Fifteen 1.5 mm steel balls run on a 15.7 mm circle in the output bearing of a small robot joint. Something must keep them evenly spaced; that is this part.

Take the plane of the ball centres as z = 0, with z positive toward the reducer. The inner race is 14.8 mm outside and the outer race 16.6 mm inside. A fixed shield with a 15.5 mm bore closes the front at z = −1.5. It is fitted afterwards and must hold this part in. A spacer ring lies at z = 1.3. The balls are already between the races when this part goes in from the front.

The output turns to and fro at no more than 100 rpm, in grease, so the only load is the push of balls that run ahead or lag. 1,000 a year.

Because the balls are in place first, the cage has to be a crown: a closed ring in front with pockets that open rearward, so it slides over them. I turn it from phenolic laminate rod, mill the pockets and part it off. The material is light, runs well on steel in grease and can't mark the balls.

The ring is 15.1 mm inside and 16.3 mm outside, a 0.6 mm wall with 0.15 mm clearance to each race. It is 2 mm high, from z = −1.4 to 0.6. Fifteen pockets, 1.6 mm wide, give each ball 0.05 mm a side. They reach past the ball centres, so the balls push on straight walls. A 0.6 mm rim joins the fingers. The shield's bore is smaller than the cage's outside, so the cage can't come out.

The part in build123d (millimetres):

```python
"""Cage. Here z = 0 is the closed front face, 1.4 in front of the ball centres; the pockets open toward +z, the reducer."""

from build123d import *

BALLS = 15
BALL_CIRCLE = 15.7
CAGE_WALL, CAGE_BACK, CAGE_H, POCKET_W = 0.6, 0.6, 2, 1.6

with BuildPart() as cage:
    with BuildSketch():
        Circle((BALL_CIRCLE + CAGE_WALL) / 2)
        Circle((BALL_CIRCLE - CAGE_WALL) / 2, mode=Mode.SUBTRACT)
    extrude(amount=CAGE_H)
    with BuildSketch(Plane.XY.offset(CAGE_BACK)):
        with PolarLocations(BALL_CIRCLE / 2, BALLS):
            Rectangle(POCKET_W, POCKET_W)
    extrude(amount=CAGE_H, mode=Mode.SUBTRACT)

result = cage.part
```
